- One of two parallel bars in a section of a balanced lamp arm. It also carries the cord inside.
- Datum: elbow pivot at x = 0, the other pivot at x = 410, both 5 mm pins along z. The second bar's pivots are 31 mm away, toward +y.
- The pair must swing through 120° before the bars touch, so each can be 15.5 mm wide at most.
- Inside, on the elbow pin, hangs a rod 2 mm thick with an end 11 mm wide. It leaves toward the second bar at 9° to 20°.
- A 3.5 mm cord enters and leaves on the -y side, through a grommet for a 6 mm hole at x = 15 and a bushing for an 8 mm hole with flats 7.3 apart at x = 398.5.
- Covers are pegged through, along z, at x = 85, 180, 230 and 325, y = 1; pegs 5 mm.
- Load: about 1,500 N along the bar, either way.
- 40,000 a year.

A closed tube carries the load and hides the cord. I choose 14 mm square with a 1 mm wall: the 12 mm bore takes the rod's 11 mm end, and two such bars 31 mm apart swing 126° before they meet.

The weakest section is at the peg holes, with about 39 mm² left. There 1,500 N gives 38 MPa, low for S355 steel. Buckling needs about 13 kN by Johnson's formula; at a slenderness of 78 the bar is too stocky for Euler's.

The rod leaves through a slot 3 mm wide, from x = 4 to 76. It stops short of the tube's end, because a slot open at the end would let the tube twist. The cord's holes are in the opposite wall. Peg holes are 5.4 mm, and pivot holes 5.1 mm for little play.

At this volume the tube is roll formed from strip with its holes already punched, then seam welded. The link is then powder coated, and the pivot holes are drilled in line last: a coat of 0.06 to 0.1 mm a side would leave a 5.1 mm hole too small for its 5 mm pin.

The part in FreeCAD (millimetres):

```python
"""Cord link. A square tube. The slot near the elbow faces the other link and lets the rod pass; closed at both ends, it leaves the tube stiff in twist."""

import math

import FreeCAD as App
import Part
from FreeCAD import Vector

LINK, LINK_T, LINK_L, LINK_END = 14, 1, 410, 6.5
PEGS, PEG_Y, PEG_D = (85, 180), 1, 5  # off the middle, to let the cord pass
LINK_SLOT, SLOT_SPANS = 3, [(-1.5, 124), (4, 76)]  # in the second bar, which holds a spring, and in this one
GROMMET_X, GROMMET_HOLE, RELIEF_X, RELIEF_HOLE, RELIEF_FLATS = 15, 6, LINK_L - 11.5, 8, 7.3  # the cord passes the link's back here, clear of the pivots
ANCHORS = (310.5, 140.5)
ANCHOR_D = 4
PIVOT_HOLE = 5.1


def bar(width, radius):
    box = Part.makeBox(LINK_L + 2 * LINK_END, width, width, Vector(-LINK_END, -width / 2, -width / 2))
    return box.makeFillet(radius, [e for e in box.Edges if e.BoundBox.XLength > width])


def slot(start, end, width, radius, depth):
    """Two flats along X joined by arcs, extruded along Y from the link's middle."""
    h = width / 2
    inset = radius - math.sqrt(radius**2 - h**2)
    a, b = Vector(start + inset, 0, -h), Vector(end - inset, 0, -h)
    c, d = Vector(end - inset, 0, h), Vector(start + inset, 0, h)
    outline = Part.Wire([
        Part.LineSegment(a, b).toShape(),
        Part.Arc(b, Vector(end, 0, 0), c).toShape(),
        Part.LineSegment(c, d).toShape(),
        Part.Arc(d, Vector(start, 0, 0), a).toShape(),
    ])
    return Part.Face(outline).extrude(Vector(0, depth, 0))


def hole(x, y, d):
    return Part.makeCylinder(d / 2, 2 * LINK, Vector(x, y, -LINK))


def link_holes(cord):
    """Punched through both sides."""
    if cord:
        return [(x, PEG_Y, PEG_D + 0.4) for p in PEGS for x in (p, LINK_L - p)]
    return [(x, 0, ANCHOR_D) for x in ANCHORS]


cord = True

start, end = SLOT_SPANS[cord]
link = bar(LINK, 2 * LINK_T).cut(bar(LINK - 2 * LINK_T, LINK_T))
link = link.cut(slot(start, end, LINK_SLOT, LINK_SLOT / 2, LINK))
if cord:
    grommet = Part.makeCylinder(GROMMET_HOLE / 2, LINK, Vector(GROMMET_X, 0, 0), Vector(0, -1, 0))
    r = RELIEF_HOLE / 2
    relief = slot(RELIEF_X - r, RELIEF_X + r, RELIEF_FLATS, r, -LINK)
    link = link.cut(grommet).cut(relief)
for x in (0, LINK_L):
    link = link.cut(hole(x, 0, PIVOT_HOLE))
for x, y, d in link_holes(cord):
    link = link.cut(hole(x, y, d))

result = link
Part.show(result)
```
